- Joins one leg of a vehicle stand to the stand's head; the leg can be unbolted.
- Datum: axis of the M12 leg bolt, which is horizontal.
- Head: an upright flat, 28.3 mm wide, 41 mm inboard of the datum, from 20 mm below to 20 mm above it. An overhanging rim begins 20 mm above the datum and reaches 13 mm out from the flat.
- Leg: a channel that straddles this part, leaning 31.3° from upright with its foot outward. It is 25.88 mm wide inside. Its back's inner face is 21.2 mm outboard of the datum, measured square to the leg, with 9 mm inside corner radii.
- Load from the bolt: 41 kN up and 31 kN inward.
- Wet, salted workshop floors.
- 9,000 a year.

This is a short S355 block, sawn from 25.4 × 34.9 mm bar and drilled in a jig. Stock bar already fits the leg, with 0.24 mm free on each side, so no face needs milling. S355 suits the weld to the head.

The square end stands on the head's flat and the top touches the overhanging rim, which takes the bolt's upward push. The bolt lies 28 mm beyond the rim's edge, so the push also tips the lug: even with the inward push helping, the weld along the lower edge must hold at least (41 × 28 − 31 × 20) / 34.9 = 15 kN in tension. The other end is mitred at 31.3° to follow the leg. A square end as long as the lower edge would run through the leg's back. The mitre lies 12.8 mm from the bolt's axis, just where the channel's corner radii begin, and leaves 8.4 mm to the back.

The bolt's 51 kN resultant presses on 25.4 × 12 mm, or 168 MPa. The hole is 12.4 mm, close enough to limit play in the leg.

CAD program (CadQuery, mm):

```python
"""Lug, drawn on its side: the bolt's axis is z, with x outward and y up."""

from math import radians, tan
import cadquery as cq

BOLT_HOLE = 12.4
HEAD_Z = 303
COLLAR_H = 40
FLAT_R = 32
PIVOT_R, PIVOT_Z, SPLAY = 73, 323, 31.3
LEG_SLANT = tan(radians(SPLAY))
LUG_W, LUG_H = 25.4, 34.925
LUG_NOSE = 15  # past the bolt, mitred to follow the leg's back
LUG_ROOT, LUG_TOP = PIVOT_R - FLAT_R, HEAD_Z + COLLAR_H - PIVOT_Z

low = LUG_TOP - LUG_H
result = (
    cq.Workplane("XY", origin=(0, 0, -LUG_W / 2))
    .polyline([
        (-LUG_ROOT, low),
        (LUG_NOSE - low * LEG_SLANT, low),
        (LUG_NOSE - LUG_TOP * LEG_SLANT, LUG_TOP),
        (-LUG_ROOT, LUG_TOP),
    ])
    .close()
    .moveTo(0, 0)
    .circle(BOLT_HOLE / 2)
    .extrude(LUG_W)
)
```
